Two servos at right angles make up the ankle of a 2.2 kg walking robot. This part encloses them on the side of the upper servo's rear journal; another closes the far side at z = 0. Datum: upper axis on that plane, z outward, distances downward, mm.

Cases are 28 × 20 × 39.8, shaft 10 from one end. The upper one hangs tail down, end face at z 14, with an M2 thread at 20 and dowel holes 2.5 across at 13 and 26, 6 to either side. A 20 mm disc turns outside it.

The lower shaft, at 60, points to the toes; its tail is up and its flank at z 10. That has an M2 thread at 53 and dowel holes at 57 and 35, 7 toward the heel. Its toe end has a 20 mm disc, its heel end a 6 mm journal.

Shin plates pass at z 18.5; the foot's fork passes 18.5 before and behind. Its floor lies 16.7 below the lower shaft, about which it swings 20° to each side. A grommet, 8.4 × 5.6 for a 2 mm wall, sits at the heel side at 26, half here. Stall: 1.5 N m each. 10,000 yearly.

Both servos must stay square to each other under landings, so each is seated on two tapered dowels and held by one M2 screw on this side. For the upper one, stall gives 1.5 / 0.0177 = 85 N across its dowels, half of it here: 42 N, or 9 MPa in a 2.5 mm pin.

The part is moulded in PC-ABS, with 2 mm walls to suit the grommet. It is 16.2 mm deep, 2.3 clear of the shin plate. Round the lower servo it reaches 16.5 before and behind, which leaves 2 mm to the foot's fork and 0.5 inside to the case. Higher up, clear of the fork, it widens to 19.5 for the lead.

The lower servo's flank lies deeper, so a cross rib, a screw post and two dowel posts reach in to z 10. Openings of 20.8 mm clear the discs, a full one in the side and half a one in front; another half behind clears the journal. The front has shallow grooves.

The part in CadQuery (millimetres):

```python
"""Ankle idler half."""

import math
import cadquery as cq

ANKLE = 60
WALL, RIB, DRAFT, RIB_DRAFT, PLAY = 2, 1.1, 1, 0.6, 0.1
LEAD_IN = 0.3
CORNER = WALL / 2
ANKLE_SIDE = [(16.5, -72.6, 3.4), (16.5, -35, 2), (19.5, -30, 4), (19.5, -18.5, 4), (14.5, -14, 2), (14.5, 14.5, 14.5)]
LIMB = 16.2
INSTEP_LINE = -38
SERVO_OUTLINE = [(-10, -29.8, 2), (10, -29.8, 2), (10, 10, 7), (-10, 10, 7)]
SERVO_HALF = 14
SERVO_SIDE = 10
FACE_SCREW, FACE_DOWELS = [(0, -20)], [(6, -26), (-6, -13)]  # M2 and dowel holes in both end faces of the case
SIDE_SCREWS_Y = (-7, -26)
SIDE_DOWELS_Y = (-3, -25)
SIDE_DOWEL_Z = -7
DOWEL = 2.5
DOWEL_LONG = 2.5
HORN_D = 20
FORK = 18.5  # the faces of horn and idler, from the servo's middle
SMALL = (4.6, 1.7, 2.4, 4.6, 7)
FLOOR = 1.5
GROMMET = (8.4, 5.6)
ANKLE_LEAD = (-19.5, -26)


def rectangle(x0, y0, x1, y1, radius=0.0):
    return [(x0, y0, radius), (x1, y0, radius), (x1, y1, radius), (x0, y1, radius)]


def flipped(outline):
    """The outline mirrored in x."""
    return [(-x, y, r) for x, y, r in reversed(outline)]


def symmetric(side):
    """A whole outline from its right side."""
    return side + flipped([corner for corner in side if corner[0]])


def contour(outline, z=0.0, inset=0.0, least=0.3):
    """Lines and arcs round the corners of an outline, drawn in by inset; least is the smallest radius left."""
    corners = []
    for before, (x, y, r), after in zip(outline[-1:] + outline[:-1], outline, outline[1:] + outline[:1]):
        u = cq.Vector(x - before[0], y - before[1], 0).normalized()
        v = cq.Vector(after[0] - x, after[1] - y, 0).normalized()
        turn = math.atan2(u.cross(v).z, u.dot(v))
        inward = cq.Vector(-(u + v).y, (u + v).x, 0).normalized()
        tip = cq.Vector(x, y, z) + inward * (inset / math.cos(turn / 2))
        r = max(r - inset * math.copysign(1, turn), least) if r else 0
        leg = r * abs(math.tan(turn / 2))
        corners.append((tip - u * leg, tip + inward * math.copysign(r / math.cos(turn / 2) - r, turn), tip + v * leg))
    edges = []
    for (a, b, c), following in zip(corners, corners[1:] + corners[:1]):
        if (a - c).Length > 1e-6:
            edges.append(cq.Edge.makeThreePointArc(a, b, c))
        if (following[0] - c).Length > 1e-6:
            edges.append(cq.Edge.makeLine(c, following[0]))
    return cq.Wire.assembleEdges(edges)


def slope(degrees):
    return math.tan(math.radians(degrees))


def prism(outline, z0, z1, inset=0.0, edge=0.0, draft=DRAFT):
    """An outline drawn from z0 to z1, narrowing by its draft, with the far edge rounded."""
    least = edge + PLAY if edge and inset else 0.3
    near = contour(outline, z0, inset, least)
    far = contour(outline, z1, inset + abs(z1 - z0) * slope(draft), least)
    solid = cq.Workplane(obj=cq.Solid.makeLoft([near, far], True))
    return solid.edges(">Z").fillet(edge) if edge else solid


def peg(x, y, d, z0, z1, draft=RIB_DRAFT):
    """A round pin, d across at z0, that widens toward z1."""
    at = cq.Location(cq.Plane(origin=(x, y, z0), xDir=(0.6, 0.8, 0), normal=(0, 0, z1 - z0)))
    length = abs(z1 - z0)
    if draft:
        solid = cq.Solid.makeCone(d / 2, d / 2 + length * slope(draft), length)
    else:
        solid = cq.Solid.makeCylinder(d / 2, length)
    return cq.Workplane(obj=solid.moved(at))


def ankle_form(inset=0.0):
    """Half a limb above its parting plane; with inset, the room in it."""
    return prism(symmetric(ANKLE_SIDE), -1 if inset else 0, LIMB - inset, inset, max(3 - inset, CORNER))


def pegs(spots, d, z0, z1, draft=RIB_DRAFT):
    return [peg(x, y, d, z0, z1, draft) for x, y in spots]


def pins(spots, d, root, tip):
    """Locating pins, d across at the root, with a lead-in at the tip."""
    return [pin.edges("<Z").chamfer(LEAD_IN) for pin in pegs(spots, d, root, tip, -RIB_DRAFT)]


def rib(x0, y0, x1, y1, tip, root):
    """A rib along a straight line, thickening from its tip to its root."""
    return prism(rectangle(x0, y0, x1 + 0.01, y1 + 0.01), tip, root, -RIB / 2, draft=-RIB_DRAFT)


def cradle():
    """Ribs that guide a servo onto its dowels; they stop short of the parting, where the leads run."""
    ribs = rib(-20, -5.6, 20, -5.6, 2.6, FORK)
    for x, _ in FACE_DOWELS:
        ribs = ribs.union(rib(x, -28, x, 20, 2.6, FORK))
    return ribs.cut(prism(SERVO_OUTLINE, SERVO_HALF + PLAY, -2, -PLAY, draft=-RIB_DRAFT))


def servo_pads():
    """What a servo's end face is screwed down on."""
    return pegs(FACE_SCREW, SMALL[4], SERVO_HALF, FORK) + pegs(FACE_DOWELS, SMALL[0], SERVO_HALF, FORK)


def horn_hole():
    return peg(0, 0, HORN_D + 0.8, SERVO_HALF, FORK + 1, 0)


def notch(x, y, wide=GROMMET[1] + 0.4, high=GROMMET[0] / 2, long=6, draft=3):
    """A slot from the parting plane through a side wall; as it comes, it takes half a grommet."""
    return cq.Workplane("XY", origin=(x, y, -0.3)).rect(long, wide).extrude(high + 0.3, taper=draft)


def screw_holes(spots, depth, start):
    """Wells for the heads with a clearance hole in their floor."""
    return pegs(spots, SMALL[3], start + FLOOR, depth + 1) + pegs(spots, SMALL[2], -1, start + FLOOR + 1, 0)


ROLL_SERVO_SCREW, ROLL_SERVO_DOWELS = [(0, -ANKLE - SIDE_SCREWS_Y[0])], [(SIDE_DOWEL_Z, -ANKLE - y) for y in SIDE_DOWELS_Y]


def ankle_notches():
    """Half holes for the roll servo's horn and journal, a slot for the grommet, and two slots and a line in front."""
    return [
        *(horn_hole().rotate((0, 0, 0), (0, 1, 0), turn).translate((0, -ANKLE, 0)) for turn in (90, -90)),
        notch(*ANKLE_LEAD),
        *(notch(19.7, y, 2.6, 12, 2.2) for y in (-22, -26.5)),
        notch(16.8, INSTEP_LINE, 1.8, 12, 1.8),
    ]


def make_ankle_horn_half():
    beds = [
        rib(-20, -ANKLE - 1.5, 20, -ANKLE - 1.5, SERVO_SIDE, FORK),
        *pegs(ROLL_SERVO_SCREW, SMALL[4], SERVO_SIDE, LIMB),
        *pegs(ROLL_SERVO_DOWELS, DOWEL + 1, SERVO_SIDE, LIMB),
    ]
    room = ankle_form(WALL)
    for solid in [cradle(), *servo_pads(), *beds]:
        room = room.cut(solid)
    part = ankle_form().cut(room)

    # Tapered pins that seat in the case without play; they take its torque and the body's weight.
    dowels = pins(FACE_DOWELS, DOWEL, SERVO_HALF, SERVO_HALF - DOWEL_LONG)
    dowels += pins(ROLL_SERVO_DOWELS, DOWEL, SERVO_SIDE, SERVO_SIDE - DOWEL_LONG)
    for dowel in dowels:
        part = part.union(dowel)

    holes = [horn_hole(), *screw_holes(FACE_SCREW, LIMB, SERVO_HALF), *screw_holes(ROLL_SERVO_SCREW, LIMB, SERVO_SIDE)]
    for hole in holes + ankle_notches():
        part = part.cut(hole)
    return part


piece = make_ankle_horn_half()

result = piece.mirror("YZ")
```
